Once an operator has slid a roller head sideways along its rod, this part locks it by hand. Heights are measured up from the rod's axis.

- The head's carrier has an M6 thread, square to the rod, from height 6 to its top at height 12 mm.
- The rod is hardened. It has a flat at height 4.5 mm, 39.6 mm long, and the part must meet the flat's ends so that the head travels 35 mm.
- Working forces run across the rod, so the lock only has to stop the head creeping.
- A moving bracket passes 17 mm in front of the part's axis.
- It is turned by finger and thumb, often, in a dry laboratory.
- One per machine, 20 machines a year.

The part is screw, stop and handle at once, and its tip rubs on hardened steel. I turn it in one piece from steel C45 and blacken it.

The plain point is 4.6 mm in diameter: 39.6 − 4.6 leaves the 35 mm of travel. It extends 1.5 mm below the M6 thread, as deep as the flat lies below the rod's surface.

From shoulder to thread end is 9 mm, against 6 mm of thread in the carrier. When the point is tight the shoulder is still 3 mm above the carrier, so the force goes into the rod.

The head is 30 mm across, which leaves 2 mm to the bracket. Fingers giving 0.3 N m press with about 0.3/(0.2 × 0.006) = 250 N. A neck 23 mm wide and 7 mm high lifts the rim for the fingertips.

The part in CadQuery (millimetres):

```python
"""Clamp knob. Its shoulder lies on z = 0, which is height 15 over the rod's axis when the point is tight."""

import cadquery as cq

LEAD_IN = 0.5  # chamfer on the lower edges of neck and head
POST_CAP_EDGE = 1
RELIEF_L = 2
RELIEF_D = 4.6
ROD_FLAT = 1.5
CLAMP_KNOB_D, CLAMP_KNOB_T, CLAMP_NECK_D, CLAMP_NECK_L, CLAMP_STUD = 30, 9, 23, 7, 9


def turned(profile):
    """The half section through (diameter, z) points, closed along the axis unless it is a ring."""
    return cq.Workplane("XZ").polyline([(d / 2, z) for d, z in profile]).close()


def stud_profile(length):
    """An M6 stud that hangs below z = 0, from its tip to the relief under the shoulder."""
    return [(RELIEF_D, -length), (6, (6 - RELIEF_D) / 2 - length), (6, -RELIEF_L), (RELIEF_D, -RELIEF_L), (RELIEF_D, 0)]


CLAMP_POINT = CLAMP_STUD + ROD_FLAT
CLAMP_KNOB_PROFILE = [(CLAMP_NECK_D - 2 * LEAD_IN, 0), (CLAMP_NECK_D, LEAD_IN), (CLAMP_NECK_D, CLAMP_NECK_L), (CLAMP_KNOB_D - 2 * LEAD_IN, CLAMP_NECK_L),
                      (CLAMP_KNOB_D, CLAMP_NECK_L + LEAD_IN), (CLAMP_KNOB_D, CLAMP_NECK_L + CLAMP_KNOB_T - POST_CAP_EDGE),
                      (CLAMP_KNOB_D - 2 * POST_CAP_EDGE, CLAMP_NECK_L + CLAMP_KNOB_T)]

knob = turned(
    [(0, -CLAMP_POINT), (RELIEF_D, -CLAMP_POINT), *stud_profile(CLAMP_STUD), *CLAMP_KNOB_PROFILE, (0, CLAMP_NECK_L + CLAMP_KNOB_T)]
).revolve(360, (0, 0, 0), (0, 1, 0))

result = knob
```
